The mast of our underwater vehicle ends in a small streamlined pod with lamps and a satellite antenna, and this is the pod's upper half. Light and 1,575 MHz must pass through it.

Datum: the mast's flat top face, with x forward from the mast's stem. The pod's axis lies 1 mm above that face. The mast's half is 20 mm wide from x = −39 to 24, with a round front ending at 34 and a tail narrowing to 3.5 mm at −68.

On the face sit four lamps, 10 mm wide and 4 high, between x = −34 and 23, and a 12 mm square antenna, 4.5 high, at x = 5. The mast has a 2.2 mm round socket at x = 30.5 and a slot 3.4 long and 2.2 wide at −60, both 2.3 deep. After closing, the pod is filled solid with clear epoxy. It sees 2 MPa of sea water. We make 50 a year.

Clear, curved and hollow at 50 a year points to clear resin, printed. No mould is needed, and resin lets both light and radio through.

The outside carries on the mast's lines: 10 mm radius about the pod's axis, so the top stands 11 mm above the joint. Since epoxy fills the inside, the cap never works as a pressure shell. A 2.2 mm wall is enough to hold the fill and the shape. That leaves a room of 7.8 mm radius, and the antenna's upper corners, under 7 mm from the axis, clear it by about 1 mm.

The room stops at x = 28.5 and before the thin tail, leaving solid ends. Each end carries a 2 mm peg, 2 mm long. The front peg sits in the round socket and places the cap. The aft one only keeps it in line, as its slot takes up differences in length between the two prints.

The model, in CadQuery:

```python
"""Mast cap. X runs forward from the mast's stem; Z runs up from the vehicle's axis, 121 mm below the mast's top face."""

import cadquery as cq

POD_Z = 122
POD_R = 10
POD_WALL = 2.2
MAST_SPLIT = 121
POD_TAIL, POD_WAIST, POD_FRONT = -68, -39, 24
CAP_PEGS, POD_ROOM_END = [-60, 30.5], 28.5
CAP_PEG_D = 2
CAP_PEG_L = 2


def pod(inset):
    """The pod, or the room inside it."""
    r, tail = POD_R - inset, POD_TAIL + 7 * inset
    return (
        cq.Workplane("XY", origin=(0, 0, POD_Z))
        .moveTo(tail, 0)
        .lineTo(tail, 2 + inset)
        .radiusArc((POD_WAIST, r), 60 - 13 * inset)
        .lineTo(POD_FRONT, r)
        .radiusArc((POD_FRONT + r, 0), r)
        .close()
        .revolve(360, (0, 0, 0), (1, 0, 0))
    )


def pod_room():
    behind_end = cq.Workplane("YZ", origin=(POD_ROOM_END, 0, POD_Z)).rect(4 * POD_R, 4 * POD_R).extrude(-200)
    return pod(POD_WALL).intersect(behind_end)


above_split = cq.Workplane("XY", origin=(0, 0, MAST_SPLIT)).rect(200, 4 * POD_R).extrude(2 * POD_R)

pegs = (
    cq.Workplane("XY", origin=(0, 0, MAST_SPLIT))
    .pushPoints([(x, 0) for x in CAP_PEGS])
    .circle(CAP_PEG_D / 2)
    .extrude(CAP_PEG_L, both=True)
)

result = pod(0).cut(pod_room()).intersect(above_split).union(pegs)
```
